- A small camera head tilts 90° between two cheeks, with its servo inside. This part closes the left cheek, carries that side of the head, and holds the servo's output still so that the head turns.
- Datum: tilt axis at the head's middle; x outward, y toward the tail, z up.
- Cheek: x 11.4 to 17. Its outline is a 16.8 mm round on the axis plus an arm through (y, z) (−2.5, 4), (5, −3.5), (14.5, 8), (14.5, 13.6), (4, 13.6). A pocket 1.3 mm inside this outline is open outward from x 12.7; a 6.05 mm bore leads on inward.
- Head: a 6.2 mm bore, from x 9.5 to 11.2.
- Servo: case ends at x 8.2; output 3 mm across with a flat on top, 1.1 mm above the axis, to x 11.2, tapped for an M1.2 x 4 screw with a 1.8 mm head.
- Torque: 15 mN m, 30 at peak.
- Quantity: 100,000 a year.

One ABS moulding can be lid, bearing and anchor at once. The lid is 1.2 mm thick and follows the pocket, arm included. The arm keys it against the servo's torque, and glue holds it in.

From the lid a trunnion runs inward, 7 mm across as far as the pocket's floor, where its shoulder stops the cap, then 6.0 mm across, through the cheek and into the head's 6.2 mm bore. It stops at x 8.6, 0.4 mm short of the servo's case, so the turning head does not rub on it.

The end of the trunnion has a D-shaped socket 0.02 mm larger all round than the output, and grips 2.6 mm of its length. Behind it is a 1 mm web for the servo screw, whose head goes down a 2.2 mm well from outside.

A raised disc, 13.4 mm across, finishes the cheek. It is hollow round the trunnion, which keeps the disc's own walls to about 1 mm. The trunnion is still 2.4 mm thick round the screw well, twice the lid, and would cool slowly and leave a sink in the disc's face. Before the mould is cut, the well must grow from 2.2 to 4 mm across, which leaves 1.5 mm there. A pin in the mould forms the screw well.

The model, in CadQuery:

```python
"""Drive cap."""

import math
import cadquery as cq

WALL = 1.2
THIN = 1.0
DRAFT = 1
SMALL_CLEAR = 1.6
TRUNNION = 6
CHEEK, CHEEK_X, CAP, CAP_X = 16.8, (11.4, 17), 13.4, 19
CHEEK_ARM = [(-2.5, 4), (5, -3.5), (14.5, 8), (14.5, 13.6), (4, 13.6)]
SERVO_X = (-6, 8.2)
SPLINE = (3, 3, 1.1)
SPLINE_END, CHEEK_FLOOR = SERVO_X[1] + SPLINE[1], CHEEK_X[0] + 1.3


def tan(degrees):
    return math.tan(math.radians(degrees))


def peg(d, x0, x1, draft=0):
    """A round boss or core pin of diameter d at x0, narrowing toward x1."""
    height = x1 - x0
    if not draft:
        return cq.Workplane("YZ", origin=(x0, 0, 0)).circle(d / 2).extrude(height)
    cone = cq.Solid.makeCone(d / 2, d / 2 - height * tan(draft), height, cq.Vector(x0, 0, 0), cq.Vector(1, 0, 0))
    return cq.Workplane(obj=cone)


def cheek(w, x0, x1):
    """The cheek and its arm, w smaller all round."""
    arm = (
        cq.Workplane("YZ", origin=(x0, 0, 0))
        .polyline(CHEEK_ARM)
        .close()
        .offset2D(-w, "intersection")
        .extrude(x1 - x0)
    )
    return peg(CHEEK - 2 * w, x0, x1).union(arm)


def cheek_cap(inner):
    """The left cap: a lid in the cheek, a raised disc, and a trunnion that reaches in to x = inner."""
    lid = CHEEK_X[1] - WALL
    return (
        cheek(WALL + 0.12, lid, CHEEK_X[1])
        .union(peg(CAP, CHEEK_X[1], CAP_X, 2))
        .faces(">X")
        .edges()
        .chamfer(0.5)
        .cut(peg(CAP - 2.2, lid, CAP_X - THIN, 2))
        .union(peg(TRUNNION + 1, CHEEK_FLOOR, CAP_X - 0.5, -DRAFT / 2))
        .union(peg(TRUNNION, inner, CHEEK_FLOOR))
        .faces("<X")
        .edges()
        .chamfer(0.3)
    )


def spline(grow, x0, x1):
    flat = SPLINE[2] + grow
    return peg(SPLINE[0] + 2 * grow, x0, x1).cut(
        cq.Workplane("XY", origin=(x0, -3, flat)).box(x1 - x0, 6, 3 - flat, centered=False)
    )


result = (
    cheek_cap(SERVO_X[1] + 0.4)
    .cut(spline(0.02, SERVO_X[1], SPLINE_END))
    .cut(peg(SMALL_CLEAR - 0.2, SERVO_X[1], CAP_X))
    .cut(peg(2.2, SPLINE_END + THIN, CAP_X, -DRAFT / 2))
)
```
